- Fairing behind a drone's camera ball, to keep wind out of the fork that carries it.
- Datum: ball centre; y to the rear, z up.
- Ball: 112 mm across, tilting beside the hood.
- Fork bridge: a disc 86 mm across and 4 mm thick, underside at z 61. Two 2.9 × 13 mm tapping screws come down through it at x ±11, y 37.
- Fork arms stand outside x ±34.
- The hood turns endlessly with the fork inside a round well. The nearest wall passes 70.5 mm from the turning axis.
- Air load under 1 N at 20 m/s; 120°/s of pan.
- Outdoors. 100 a year.

With hardly any load, the hood is a matter of shape and clearance. A thin shell with a spherical cut and built-in screw posts prints in PA12 powder without tools, and is then painted.

It is 46 mm wide, which leaves 11 mm to each fork arm, and reaches 66 mm behind the ball's centre. Square corners would sweep a 70 mm circle, almost touching the well. Rounded by 12 mm they sweep 67 mm, leaving more than 3 mm all round.

The front is cut by a sphere 1.5 mm larger in radius than the ball, so the ball tilts freely behind a narrow gap. Behind that the hood is open, which also lets the powder out.

Walls are 1.2 mm and the top is 2 mm where it lies on the bridge. Two 7.5 mm posts, 10 mm long with 2.3 mm pilot holes, give the tapping screws 9 mm of grip.

The model, in CadQuery:

```python
"""Fork hood. The pale fairing behind the ball, which keeps the wind out of the fork."""

import cadquery as cq

PILOT = {2.2: 1.7, 2.9: 2.3}
BALL_D = 112
FORK_Z = 61
HOOD, HOOD_BOTTOM, HOOD_SCREWS = (-23, 23, 31, 66), 20, ((-11, 37), (11, 37))


def bosses(places, d, z0, z1):
    return cq.Workplane("XY").workplane(offset=z0).pushPoints(places).circle(d / 2).extrude(z1 - z0)


def pad(plan, z0, z1):
    x0, x1, y0, y1 = plan
    return cq.Workplane("XY", origin=(x0, y0, z0)).box(x1 - x0, y1 - y0, z1 - z0, centered=False)


room = (
    pad((HOOD[0] + 1.2, HOOD[1] - 1.2, HOOD[2] - 1, HOOD[3] - 1.2), HOOD_BOTTOM + 1.2, FORK_Z - 2)
    .edges("not (<Y or >Z)")
    .fillet(11)
    .cut(bosses(HOOD_SCREWS, 7.5, FORK_Z - 10, FORK_Z))
)
hood = (
    pad(HOOD, HOOD_BOTTOM, FORK_Z)
    .edges("not (<Y or >Z)")
    .fillet(12)
    .cut(room)
    .cut(cq.Workplane("XY").sphere(BALL_D / 2 + 1.5))
    .cut(bosses(HOOD_SCREWS, PILOT[2.9], FORK_Z - 10, FORK_Z))
)

result = hood
```
